Design the shaft of a 1.5 kW servo motor, 20,000 a year. z = 0 is the motor's mounting face, rearward positive.

From the front:
- Output end 22 h6, z = -55 to -8, with an 8 × 7 × 36 key open at the tip and an M6 thread.
- Neck 28 for the lip of a shaft seal 28 × 47 × 7, z = -6 to 1; this version leaves the seal out.
- Bearing, bore 30, z = 5 to 21, held by a circlip in front.
- Rotor core and rings, bore 34, z = 35 to 105, shrunk on from the rear; a tab 5.8 wide reaches in to radius 15.5.
- Brake hub, bore 25, z = 105.5 to 128, pressed on, with an 8 × 7 × 18 key and a circlip behind.
- Bearing, bore 20, z = 151 to 165.
- Encoder at the end, z = 170: 1:10 taper, 9.25 at its mouth, drawn in by an M4.

All keys lie on one side. Peak torque is 21.5 N m; 490 N acts across the shaft at z = -31.5.

Rotor core, brake hub and rear bearing all go on from the rear, so the diameters fall steadily from a 38 mm collar: 34.05, 25.03, 24.9, 20.01 and 17. The collar is the stop for the front bearing on one side and for the rotor's ring on the other.

C45 is strong enough without hardening. The output keyway leaves an 18 mm core, and 21,500 / 1,145 mm³ = 19 MPa in torsion. The side load adds 490 × 23.5 / 1,045 = 11 MPa of bending at the shoulder. A seal's lip, though, would wear a groove in the soft 28 mm neck: for a version with the seal, the neck must be induction hardened to at least 45 HRC from z = -6 to 1, and ground without lead.

The shaft is turned on centres, its keyways are milled, and the seats are ground on the same centres so that they run true. The core's seat is 0.05 mm over its bore and the hub's 0.03 mm. Behind the hub the shaft drops to 24.9, so that the hub slides freely to its seat. The rear centre opens into the encoder's taper, which ends 10 mm deep, with the M4 thread beyond it.

The part in FreeCAD (millimetres):

```python
"""Shaft. z = 0 lies in the mounting face; the three keyways face +x."""

import math
import FreeCAD as App
import Part
from FreeCAD import Vector

CHAMFER = 0.5
PITCH = {2.5: 0.45, 3: 0.5, 4: 0.7, 5: 0.8, 6: 1}
TAP_DRILL = {2.5: 2.05, 3: 2.5, 4: 3.3, 5: 4.2, 6: 5}
DRILL_POINT = 140
FRONT_BEARING, FRONT_BEARING_AT = (30, 62, 16), 5  # 6206
RETAINER_AT = FRONT_BEARING_AT + FRONT_BEARING[2]
STACK_AT = 39
CORE_BORE = 34
RING_T = 4
HUB_AT = 105.5
HUB_L = 22.5
HUB_BORE = 25
HUB_END = HUB_AT + HUB_L
HUB_KEY_L = 18
REAR_BEARING, REAR_BEARING_AT = (20, 47, 14), 151  # 6204, pressed on the shaft; its outer ring can slide 1 either way in the housing
WAVE_AT = REAR_BEARING_AT + REAR_BEARING[2]
TIP_AT, SHOULDER_AT, END_D, NECK_D = -55, -8, 21.99, 28
KEY_H = 7
KEY_L = 36
KEYWAY_DEPTH = 4
KEYWAY_W = 7.98
TIP_CENTRE_D, TAIL_CENTRE_D = 7, 11  # centres of 60 degrees
END_THREAD = 20
JOURNAL_AT, COLLAR_SHAFT_D, TAIL_D, TAIL_AT = 1, 38, 17, 170
FRONT_JOURNAL_D, REAR_JOURNAL_D = FRONT_BEARING[0] + 0.01, REAR_BEARING[0] + 0.01  # k5
CORE_SEAT_D, HUB_SEAT_D, HUB_PASS_D = CORE_BORE + 0.05, HUB_BORE + 0.03, HUB_BORE - 0.1
CORE_KEYWAY_W, CORE_KEYWAY_R = 6, 15
FRONT_CLIP, HUB_CLIP = (28.6, 1.5, 3.5, 5), (23.9, 1.2, 3, 4.4)  # DIN 471: groove, thickness, width, lug
CLIP_PLAY = 0.1
TAPER_D = 9.25
TAPER = 1 / 10
TAIL_BORE_L = 10
TAIL_THREAD = 19


def slope(degrees):
    return math.tan(math.radians(degrees))


def half_section(points):
    """A face through (radius, z) points, to be revolved about z."""
    corners = [Vector(r, 0, z) for r, z in points]
    return Part.Face(Part.makePolygon(corners + corners[:1]))


def turned(points):
    """The solid of a half section."""
    return Part.makeSolid(half_section(points).revolve(Vector(0, 0, 0), Vector(0, 0, 1), 360))


def drilled_depth(size, thread):
    return thread + 2 * PITCH[size]


def tapped_hole(size, thread):
    """The room of a blind tapped hole that goes down from z = 0."""
    r, deep = TAP_DRILL[size] / 2, drilled_depth(size, thread)
    return turned([(0, 0), (size / 2, 0), (size / 2, -thread), (r, -thread), (r, -deep), (0, -deep - r / slope(DRILL_POINT / 2))])


def keyway(x, z, length, width):
    """The room of a round-ended keyway centred on z, from its floor at x outward."""
    r = width / 2
    s = length / 2 - r
    a, b = Vector(x, -r, z - s), Vector(x, -r, z + s)
    c, d = Vector(x, r, z + s), Vector(x, r, z - s)
    wire = Part.Wire([
        Part.LineSegment(a, b).toShape(),
        Part.Arc(b, Vector(x, 0, z + length / 2), c).toShape(),
        Part.LineSegment(c, d).toShape(),
        Part.Arc(d, Vector(x, 0, z - length / 2), a).toShape(),
    ])
    return Part.makeSolid(Part.Face(wire).extrude(Vector(KEY_H, 0, 0)))


CORE_SEAT_AT = STACK_AT - RING_T
HUB_KEY_AT = HUB_AT + HUB_L / 2
SHAFT_STEPS = [(END_D, TIP_AT, SHOULDER_AT), (NECK_D, SHOULDER_AT, JOURNAL_AT), (FRONT_JOURNAL_D, JOURNAL_AT, RETAINER_AT), (COLLAR_SHAFT_D, RETAINER_AT, CORE_SEAT_AT),
               (CORE_SEAT_D, CORE_SEAT_AT, HUB_AT), (HUB_SEAT_D, HUB_AT, HUB_END), (HUB_PASS_D, HUB_END, REAR_BEARING_AT),
               (REAR_JOURNAL_D, REAR_BEARING_AT, WAVE_AT), (TAIL_D, WAVE_AT, TAIL_AT)]
SHAFT_GROOVES = [(FRONT_CLIP[0], FRONT_BEARING_AT - FRONT_CLIP[1] - CLIP_PLAY, FRONT_BEARING_AT), (HUB_CLIP[0], HUB_END, HUB_END + HUB_CLIP[1] + CLIP_PLAY)]


def stepped(steps, edge=CHAMFER):
    """(radius, z) along a row of steps; every outer corner that is higher than a chamfer gets one."""
    points = []
    for k, (d, a, b) in enumerate(steps):
        before, after = (steps[k - 1][0] if k else 0), (steps[k + 1][0] if k + 1 < len(steps) else 0)
        points += [(d / 2 - edge, a), (d / 2, a + edge)] if d > before + 2 * edge else [(d / 2, a)]
        points += [(d / 2, b - edge), (d / 2 - edge, b)] if d > after + 2 * edge else [(d / 2, b)]
    return points


def on_taper(depth):
    """(radius, z) on the encoder's taper, with z = 0 at the shaft's end."""
    return (TAPER_D - TAPER * depth) / 2, -depth


def tail_bore():
    """(radius, z) from the shaft's end: the centre that the journals are ground on, then the taper."""
    centre = (TAIL_CENTRE_D - TAPER_D) / (2 * slope(30) - TAPER)
    return [(r, TAIL_AT + z) for r, z in ((TAIL_CENTRE_D / 2, 0), on_taper(centre), on_taper(TAIL_BORE_L))]


shaft = turned([(0, TIP_AT), *stepped(SHAFT_STEPS), (0, TAIL_AT)])
for d, a, b in SHAFT_GROOVES:
    shaft = shaft.cut(turned([(d / 2, a), (d, a), (d, b), (d / 2, b)]))

shaft = shaft.cut(keyway(END_D / 2 - KEYWAY_DEPTH, TIP_AT, 2 * KEY_L, KEYWAY_W))
shaft = shaft.cut(keyway(HUB_SEAT_D / 2 - KEYWAY_DEPTH, HUB_KEY_AT, HUB_KEY_L, KEYWAY_W))
shaft = shaft.cut(keyway(CORE_KEYWAY_R, HUB_AT, 2 * (HUB_AT - CORE_SEAT_AT - CHAMFER), CORE_KEYWAY_W))

tip_hole = tapped_hole(6, END_THREAD).rotated(Vector(0, 0, 0), Vector(1, 0, 0), 180)
shaft = shaft.cut(tip_hole.translated(Vector(0, 0, TIP_AT)))
shaft = shaft.cut(Part.makeCone(TIP_CENTRE_D / 2, 0, TIP_CENTRE_D / 2 / slope(30), Vector(0, 0, TIP_AT)))

shaft = shaft.cut(tapped_hole(4, TAIL_THREAD).translated(Vector(0, 0, TAIL_AT)))
shaft = shaft.cut(turned([(0, TAIL_AT), *tail_bore(), (0, TAIL_AT - TAIL_BORE_L)]))

result = shaft.removeSplitter()
Part.show(result)
```
